The base frame of a 1,250 kg assembly machine has a lower and an upper rail of 100 x 100 x 5 mm steel tube with 10 mm corners, one straight above the other, with 280 mm between their facing sides; the leg carries the upper rail on the lower one, directly above a levelling foot. If the machine is set down unevenly, one foot can take the whole weight for a moment, 12.3 kN, and in use the frame must stay stiff while a head and a table above it reverse several times a second. It stands indoors behind covers, and ten in each machine make 1,000 a year.

Strength is no issue, so the section follows the rails. The same 100 x 100 x 5 mm S235 tube has about 1,840 mm² of metal: 12,300 / 1,840 = 6.7 MPa. Two of its walls stand in line with the rails' side walls, over the rounded corners. The weld fills the gap there, so most of the load goes straight into the side walls and little of it bends the flat faces between. It also keeps the frame to one size of stock.

The leg is sawn square to 280 mm and welded to both rails. Welding closes both ends, so a drilled 7 mm hole halfway up one side lets the hot air out; otherwise it would blow through the last of the weld.

The part in FreeCAD (millimetres):

```python
"""Leg."""

import FreeCAD as App
import Part
from FreeCAD import Vector

SKIRT = 110
TUBE, TUBE_WALL, TUBE_R = 100, 5, 10
DECK_Z, DECK_T = 610, 20
LOW_Z, HIGH_Z = SKIRT + TUBE / 2, DECK_Z - DECK_T - TUBE / 2
X = Vector(1, 0, 0)


def rounded_box(w, h, r, length):
    """A box centred on the origin, with its upright edges rounded."""
    box = Part.makeBox(w, h, length, Vector(-w / 2, -h / 2, -length / 2))
    upright = [e for e in box.Edges if abs(e.CenterOfMass.z) < 1e-3]
    return box.makeFillet(r, upright)


def box_tube(w, h, wall, r, length):
    """A length of hollow section, centred on the XY plane."""
    outer = rounded_box(w, h, r, length)
    inner = rounded_box(w - 2 * wall, h - 2 * wall, r - wall, length)
    return outer.cut(inner)


def make_leg():
    leg = box_tube(TUBE, TUBE, TUBE_WALL, TUBE_R, HIGH_Z - LOW_Z - TUBE)
    vent = Part.makeCylinder(7 / 2, TUBE_WALL, Vector(-TUBE / 2, 0, 0), X)
    return leg.cut(vent)


result = make_leg()
Part.show(result)
```
